Six leads leave the tops of three coils at the front. They need one insulating support between them and the coils; 600 a year.

Datum: the middle coil's axis at the coils' top. x runs to the left as seen from the front, y forwards, z up. Coil axes are at x = -130, 0, 130. From each axis:
- Leads 12 mm thick rise at x = 31 and x = -49, both at y = 67. They turn forwards above the support and cross it at x = ±31. Their height can suit it, up to z = 10.
- A cleat presses each lead down with 335 N.
- Packing at z = 3 carries the support: 26 x 24 mm at x = 0, y = 77, and 14 x 12 mm at x = ±21, y = 85.
- An M6 stud comes down to z = 4 at x = 0, y = 71.

The yoke's insulation is at y = 57. The coils need air from above. Leads run hot during starts.

The leads must pass the support and then lie on it. A single flat bar does this for all three coils, with notches open towards the core, so it slides in from the front after the leads are formed.

It is 360 x 29 mm and starts at y = 61, 4 mm clear of the yoke's insulation. The notches are 16 mm wide and 14 mm deep, which leaves 2 mm round each lead. The one at x = -179 runs out through the bar's end. Holes of 7.5 mm take the studs.

Beside a notch the bar is 15 mm wide. A lead presses 8 mm from the notch's inner edge: 335 × 8 = 2.7 N·m, or at most 43 MPa at 5 mm thickness. GPO-3 glass-polyester bears that, insulates well and stands the heat. Routing from sheet needs no die, and the 2.5 mm inner corners suit a 4 mm cutter.

The part in OpenSCAD (millimetres):

```openscad
// Lead bar. y = 0 is its edge towards the core, at y = 61 in the brief; z = 0 is its underside, at z = 3 there.

$fn = 96;

PITCH = 130;
LIMB_X = [-PITCH, 0, PITCH];
FRONT_X = 31;
STEM_Y = 67;
STEMS = [[FRONT_X, STEM_Y], [-49, STEM_Y]];  // where the leads rise, from each coil's axis
BOARD_L = 360;
BOARD_R = 12;
BOARD_T = 5;
BOARD_Y = 61;
BOARD_W = 29;
NOTCH_W = 16;
NOTCH_R = 2.5;
PRESS_Y = 71;
PRESS_HOLE = 7.5;

module board() {
    hull() {
        translate([-BOARD_L / 2, 0])
            square([BOARD_L, BOARD_W - BOARD_R]);
        for (x = [-1, 1] * (BOARD_L / 2 - BOARD_R))
            translate([x, BOARD_W - BOARD_R])
                circle(r = BOARD_R);
    }
}

module notch() {
    offset(r = NOTCH_R)
        offset(delta = -NOTCH_R)
            square([NOTCH_W, 2 * NOTCH_W], center = true);
}

linear_extrude(height = BOARD_T)
    difference() {
        board();
        for (stem = STEMS, x = LIMB_X)
            translate([stem[0] + x, stem[1] - BOARD_Y - NOTCH_W / 2])
                notch();
        for (x = LIMB_X)
            translate([x, PRESS_Y - BOARD_Y])
                circle(d = PRESS_HOLE);
    }
```
